- A lathe spindle and its bearings must go into the headstock, and come out forward, as one unit. This part holds them together.
- Datum: the headstock's front face. Behind it is a 200 mm bore, 250 mm long; round it, eight M12 threads on 226 mm.
- Front bearings: 150 mm outside, from 33 mm ahead of the datum to 59 mm behind; fixed endways.
- Rear bearings: 140 mm outside, 217 to 265 mm behind; they must slide as the spindle warms.
- Front cap: 150 mm spigot, eight M8 on 182 mm, seat 38 mm ahead.
- Rear cap: 140 mm spigot, six M8 on 172 mm, seat 277 mm behind.
- Load: 4 kN at the spindle's nose, 108 mm ahead, and 80 kg centred 208 mm ahead; 4,000 rpm.
- Coolant at the front.
- 300 a year.

Both bearing sets must lie on one line, or the spindle runs hot. The sleeve is turned from hollow C45 bar. Its outside, flange face, both seats and the front shoulder are then ground in one holding. The seats keep within a zone of 0.018 mm; over the 228 mm between the sets that is under 0.1 mrad.

Between the seats the bore narrows to 136 mm. This leaves a 7 mm shoulder for the front rings. The rear seat is 140.01 mm and starts 4 mm early, so the rear rings can slide.

The body is 199.97 mm, a close sliding fit. Its wall is 25 mm at the front bearings. The flange is 38 mm thick, which hides the M12 heads. Two M12 threads through the flange take jacking screws, because a fit this close won't pull out by hand. Undercuts let the grinding wheel reach the shoulders.

The model, in CadQuery:

```python
"""Spindle sleeve. z runs backward along the spindle from the face of its nose; the headstock's front face lies on z = 108."""

import cadquery as cq

PITCH = {5: 0.8, 6: 1, 8: 1.25, 10: 1.5, 12: 1.75, 16: 2, 20: 2.5}
CORE = {5: 4.2, 6: 5, 8: 6.8, 10: 8.5, 12: 10.2, 16: 14, 20: 17.5}
CLEAR = {5: 5.5, 6: 6.6, 8: 9, 10: 11, 12: 13.5, 16: 17.5}
COUNTERBORE = {5: 10, 6: 11, 8: 14.5, 10: 17.5, 12: 20}
ANGULAR = {7018: (90, 140, 24, 14.5, 21), 7020: (100, 150, 24, 14.5, 23)}  # bore, outside, width, ball, balls
UNDERCUT = (0.5, 3.2)  # depth and width at ground shoulders
EDGE_BREAK = 0.5  # at 45 degrees, at the mouths of the flange's holes
HEAD_FRONT = 108
SLEEVE_D, SLEEVE_FLANGE, SLEEVE_CIRCLE, SLEEVE_Z, SLEEVE_GRIP = 200, 250, 226, (70, 385), 25
FRONT_BEARINGS, REAR_BEARINGS = (75, 99, 143), (325, 349)
FRONT_CAP_CIRCLE = 182
REAR_CAP_CIRCLE = 172
REAR_FLOAT = 0.01  # play of the rear bearings in the sleeve, where they slide as the spindle warms


def turned(points):
    """A profile of radius and z, revolved about z."""
    return cq.Workplane("XZ").polyline(points).close().revolve(360, (0, 0, 0), (0, 1, 0))


def groove(inner, outer, z0, z1):
    return turned([(inner / 2, z0), (outer / 2, z0), (outer / 2, z1), (inner / 2, z1)])


def undercut(d, z, way, side=-1, width=UNDERCUT[1]):
    """The groove in which a wheel runs out at the shoulder z of a shaft (side -1) or a bore; the seat lies toward way."""
    return (*sorted((d, d + 2 * side * UNDERCUT[0])), *sorted((z, z + way * width)))


def rim(d, z0, z1, start=0, end=0):
    """Radius and z of one step of a profile, with its chamfers; in a bore these are negative."""
    r = d / 2
    return [*[(r - start, z0)] * bool(start), (r, z0 + abs(start)), (r, z1 - abs(end)), *[(r - end, z1)] * bool(end)]


def at_each(places, tool):
    return places.eachpoint(lambda loc: tool.val().moved(loc), True)


def tapped(places, d, depth):
    """Blind threads down -z of each place, with the core hole and the drill's point below them."""
    r, end = CORE[d] / 2, depth + 2 * PITCH[d]
    return at_each(places, turned([(0, 0), (d / 2, 0), (d / 2, -depth), (r, -depth), (r, -end), (0, -end - 0.6 * r)]))


def countersunk(places, d):
    """Breaks the mouths of open holes."""
    r = d / 2 + EDGE_BREAK
    return at_each(places, turned([(0, 0), (r, 0), (r - 2, -2), (0, -2)]))


COLLAR_Z = FRONT_BEARINGS[2] + ANGULAR[7020][2]
SLEEVE_FIT = SLEEVE_D - 0.03
SLEEVE_SEATS = [(ANGULAR[7020][1], SLEEVE_Z[0], COLLAR_Z), (ANGULAR[7018][1] + REAR_FLOAT, REAR_BEARINGS[0] - 4, SLEEVE_Z[1])]
SLEEVE_OUTSIDE = [
    *rim(SLEEVE_FLANGE, SLEEVE_Z[0], HEAD_FRONT - 11, 2),
    *rim(SLEEVE_FLANGE + 6, HEAD_FRONT - 10, HEAD_FRONT, 0.5, 0.5),
    *rim(SLEEVE_FIT, HEAD_FRONT, SLEEVE_Z[1], 0, 2),
]
SLEEVE_INSIDE = [
    *rim(*SLEEVE_SEATS[0], -1),
    *rim(136, COLLAR_Z, SLEEVE_SEATS[1][1]),
    *rim(*SLEEVE_SEATS[1], 0, -1),
]
SLEEVE_GROOVES = [
    undercut(SLEEVE_D, HEAD_FRONT, 1),
    undercut(SLEEVE_SEATS[0][0], COLLAR_Z, -1, 1),
    undercut(*SLEEVE_SEATS[1][:2], 1, 1),
]

# the two end faces, each seen from outside
front = cq.Workplane(cq.Plane(origin=(0, 0, SLEEVE_Z[0]), xDir=(1, 0, 0), normal=(0, 0, -1)))
rear = cq.Workplane("XY", origin=(0, 0, SLEEVE_Z[1]))

sleeve = turned(SLEEVE_OUTSIDE + SLEEVE_INSIDE[::-1])
for size in SLEEVE_GROOVES:
    sleeve = sleeve.cut(groove(*size))

sleeve = (
    sleeve.copyWorkplane(front)
    .polarArray(SLEEVE_CIRCLE / 2, 22.5, 360, 8)
    .cboreHole(CLEAR[12], COUNTERBORE[12], HEAD_FRONT - SLEEVE_Z[0] - SLEEVE_GRIP)
)
sleeve = sleeve.cut(tapped(front.polarArray(FRONT_CAP_CIRCLE / 2, 22.5, 360, 8), 8, 17))
sleeve = sleeve.cut(tapped(rear.polarArray(REAR_CAP_CIRCLE / 2, 0, 360, 6), 8, 17))

# for jacking screws and lifting eyes
sleeve = sleeve.copyWorkplane(front).polarArray(SLEEVE_CIRCLE / 2, 90, 360, 2).hole(12)

sleeve = sleeve.cut(countersunk(front.polarArray(SLEEVE_CIRCLE / 2, 22.5, 360, 8), COUNTERBORE[12]))
sleeve = sleeve.cut(countersunk(front.polarArray(SLEEVE_CIRCLE / 2, 90, 360, 2), 12))

result = sleeve
```
